A camera gimbal hangs under a drone on four soft silicone dampers, so that vibration doesn't reach the picture. Your part is the piece on the gimbal's side of the dampers. The top of the pan motor is screwed to it.

From the pan axis:

- the dampers are at the corners of a 56 mm square; each has a 6 mm neck that snaps into a hole in 2 mm sheet;
- the motor is 42 mm across, with four M2 threads on a 14 mm circle, at 45° to the flight direction;
- the camera's cable comes up the middle through a nylon bush, 8 mm outside;
- an M3 screw, 24.5 mm forward, stops the pan. Its head hangs below, and its nut is above.

The gimbal may weigh up to 0.6 kg, and flight loads reach 3.5 g. The motor can drive against the stop with 0.1 N m. It is visible from outside and gets wet. We need 100 a year.

The dampers' necks fix the thickness at 2 mm, and every feature is a hole or an outline. Aluminium 6061-T6 sheet, laser-cut, tumbled and anodised black, does it.

The plate is a 72 mm square with 8 mm corners, which leaves 5 mm between each damper hole and the edge. The middle of each side carries little, so round scallops cut it back to 28 mm from the axis. Four 10 mm holes lighten the arms. That leaves two strips of about 10 mm on each arm.

At 3.5 g the load is 0.6 x 9.81 x 3.5 = 21 N, or 5 N a damper. That is 69 N mm at the weakened section, about 5 MPa.

The pan stop's 3.2 mm hole keeps 1.9 mm to the scallop. The motor pushes it with only 0.1 / 0.0245 = 4 N. The motor's screws have 2.4 mm holes, and the bush is glued into 8.2 mm.

The model, in CadQuery:

```python
"""Damped plate."""

import cadquery as cq

SIDES = (1, -1)  # signs, along x (forward) and y (left)
GLUE = 0.1
M2_CLEAR = 2.4
GIMBAL_PCD = 14
PAN_STOP_R = 24.5
GIMBAL_BUSH = (8, 6.8)
MOUNT = 72
MOUNT_T = 2
DAMPER_PITCH = 56
DAMPER_NECK = 6


def square(pcd):
    """Four places on a circle, at 45 degrees."""
    return [(a * pcd / 8 ** 0.5, b * pcd / 8 ** 0.5) for a in SIDES for b in SIDES]


def make_mount_plate(way, *holes):
    plate = (
        cq.Workplane("XY")
        .box(MOUNT, MOUNT, MOUNT_T, centered=(True, True, False))
        .edges("|Z")
        .fillet(8)
        .faces(">Z")
        .workplane(origin=(0, 0, 0))
        .polarArray(MOUNT / 2 + 12, 0, 360, 4)
        .circle(20)
        .cutThruAll()
        .rarray(37, 37, 2, 2)
        .hole(2 * 5)
        .rarray(DAMPER_PITCH, DAMPER_PITCH, 2, 2)
        .hole(DAMPER_NECK)
    )
    for at, d in holes:
        plate = plate.pushPoints([at]).hole(d)
    return plate.pushPoints([(0, 0)]).hole(way)


result = make_mount_plate(GIMBAL_BUSH[0] + 2 * GLUE, ((PAN_STOP_R, 0), 3.2), *((at, M2_CLEAR) for at in square(GIMBAL_PCD)))
```
